A soldering robot cleans its tips in small sheet-metal boxes that stand on its deck. This part carries one box at its working height.

Requirements, from the middle of the box's floor:
- The floor is 62 mm across and 88 mm fore and aft; its underside has to lie 8 mm above the deck.
- Two M4 screws pass down from inside the box into nuts in the deck, 8 mm to the right and 18 mm fore and aft.
- The deck is 1.5 mm steel sheet. Under the leftmost box it ends 18.5 mm to the left, at a folded edge.
- A moving table passes 34 mm to the right, from 27 mm above the deck upward.
- The operator pulls a cup out of the box with up to 20 N. Hot solder may drip beside it.
- Volume: 600 a year.

The box needs a firm, level seat on thin sheet. A folded stool could give the height, but would need bends and would rest on narrow edges. A solid 8 mm plate of 6061 spreads the load over the whole floor and lets the two screws clamp box, foot and deck in one stack. Under the leftmost box the plate reaches 13.5 mm past the deck's edge, and carries the floor there too. Solder drips do it no harm.

The plate measures 64 × 90 mm, 1 mm more than the box on every side. The 4.5 mm holes give the M4 screws 0.25 mm of play each way, so the box always rests fully on it. At 32 mm to the right it also stays short of the table's path. Milling it from plate needs no tooling of its own.

The model, in OpenSCAD:

```openscad
// Cleaner foot.

$fn = 96;

CLEAR_4 = 4.5;
CLEANER_W = 62;
CLEANER_D = 88;
CLEANER_FOOT = 8;
CLEANER_SCREWS = [[8, -18], [8, 18]];
eps = 0.01;

// A rounded rectangle: it stands up from the origin.
module pad(width, height, radius, depth) {
    linear_extrude(depth)
        offset(r = radius)
            square([width - 2 * radius, height - 2 * radius], center = true);
}

module drill(places, d, depth) {
    for (p = places)
        translate([p[0], p[1], -depth - eps])
            cylinder(d = d, h = depth + 2 * eps);
}

difference() {
    translate([0, 0, -CLEANER_FOOT])
        pad(CLEANER_W + 2, CLEANER_D + 2, 1, CLEANER_FOOT);
    drill(CLEANER_SCREWS, CLEAR_4, CLEANER_FOOT);
}
```
